A 27 kg sealing mechanism hangs behind a cabinet's 1.2 mm front sheet; its rear stands on legs. This part is the mechanism's front member. Positions are (y from centre, z from floor).

- Bolts through the sheet: M8 at (±66, 651), (±102, 553); M5 at (±30, 426).
- Studs for a film former: M8 at (±46, 716), M5 at (0, 666).
- From behind: M6 at (18, 408), (18, 480), (-18, 500); M5 at (-102, 320).
- Two decks, 226 wide, are welded on behind, tops at z 280 and 544.
- Must pass: swinging arms at y ±60 to 74, z 564 to 604, and y ±58 to 85, z 300 to 349; 13 mm shafts at (±18, 444), one moving 2.6 sideways; cables at (±55, 528); screw tips at (±108, 282).
- Room: y ±140, z up to 733.
- Dry cabinet; 300 a year.

Most fasteners enter from the front, where nobody can hold a nut behind. So the plate itself carries the threads, and at 8 mm thick it gives an M8 bolt a thread as long as its diameter. S235 welds readily to the decks. The blank is laser cut, the threads are drilled and tapped in a jig, and the welded frame is zinc plated as a whole.

The plate is 226 wide, the same as the decks, and runs from z 260 to 730 to take in both the lower deck and the former's studs.

The arm windows are 30 x 44 and 36 x 53, so the arms clear them by at least 2 at every angle. One slot, 58 x 20, passes both shafts with room for the one that moves. Cable holes are 18, and notches in the side edges clear the screw tips.

Four further openings, where nothing is mounted, take out about 1.4 kg.

The part in CadQuery (millimetres):

```python
"""Mechanism plate, lying on its back: X is the brief's y, Y is its z, and the front face is Z = 8."""

import cadquery as cq

NEAR, FAR = -1, 1  # the brief's -y side and its +y side
SIDES = (NEAR, FAR)
GUARD_Z = (275, 391)
GUARD_LOCK_H = 14
FACE_T = 8
FRAME_W = 226
FRAME_Z = (260, 730)
FACE_OPENINGS = [(84, 90, 0, 603), (80, 42, 0, 314)] + [(50, 124, s * 73, 447) for s in SIDES]  # width, height and middle
FRAME_BOLT_SPOTS = [(s * y, z) for y, z in ((66, 651), (102, 553)) for s in SIDES]
FRAME_SCREW_SPOTS = [(s * 30, 426) for s in SIDES]
ARM_H = 40
SEAL_Z = 584
JAW_Z = 320
LEAD_ROOM = 9
SEAL_WINDOW = (56, 86)
JAW_PLATE_WINDOW = (54, 90)
LEAD_HOLE_Y, LEAD_HOLE_Z = 55, 528
LEAD_SPOTS = [(s * LEAD_HOLE_Y, LEAD_HOLE_Z) for s in SIDES]
PULL_Z = 444
PULL_D = 36
PULL_Y = PULL_D / 2
HOUSING_PITCH = 72
SWING_Z = 500
NIP_SPRING_Y, NIP_ANCHOR_Z = -102, 320
FORMER_STUD_Y = 46
FORMER_STUD_Z = 716
TILT_STUD_Z = 666


def about(size):
    return -size / 2, size / 2


def pad(length, width, height, radius, y, z):
    """A rectangle with round corners, raised from the XY plane."""
    return (
        cq.Workplane("XY", origin=(y, z, 0))
        .box(length, width, height, centered=(True, True, False))
        .edges("|Z")
        .fillet(radius)
    )


plate = pad(FRAME_W, FRAME_Z[1] - FRAME_Z[0], FACE_T, 3, 0, sum(FRAME_Z) / 2)

# Openings for the four arms
for s in SIDES:
    for (inner, outer), z, above in ((SEAL_WINDOW, SEAL_Z, 0), (JAW_PLATE_WINDOW, JAW_Z, LEAD_ROOM)):
        plate = plate.cut(pad(outer - inner, ARM_H + 4 + above, FACE_T, 1, s * (inner + outer) / 2, z + above / 2))

for width, height, y, z in FACE_OPENINGS:
    plate = plate.cut(pad(width, height, FACE_T, 10, y, z))

result = (
    plate.faces(">Z")
    .workplane(origin=(0, 0, FACE_T))
    # the two pull shafts
    .pushPoints([(0, PULL_Z)])
    .slot2D(PULL_D + 22, 20)
    .cutThruAll()
    .pushPoints([(s * FRAME_W / 2, GUARD_Z[0] + GUARD_LOCK_H / 2) for s in SIDES])
    .slot2D(20, 10)
    .cutThruAll()
    .pushPoints(LEAD_SPOTS)
    .hole(18)
    .pushPoints(FRAME_BOLT_SPOTS + [(s * FORMER_STUD_Y, FORMER_STUD_Z) for s in SIDES])
    .hole(8)
    .pushPoints([(PULL_Y, PULL_Z + v) for v in about(HOUSING_PITCH)] + [(-PULL_Y, SWING_Z)])
    .hole(6)
    .pushPoints(FRAME_SCREW_SPOTS + [(0, TILT_STUD_Z), (NIP_SPRING_Y, NIP_ANCHOR_Z)])
    .hole(5)
)
```
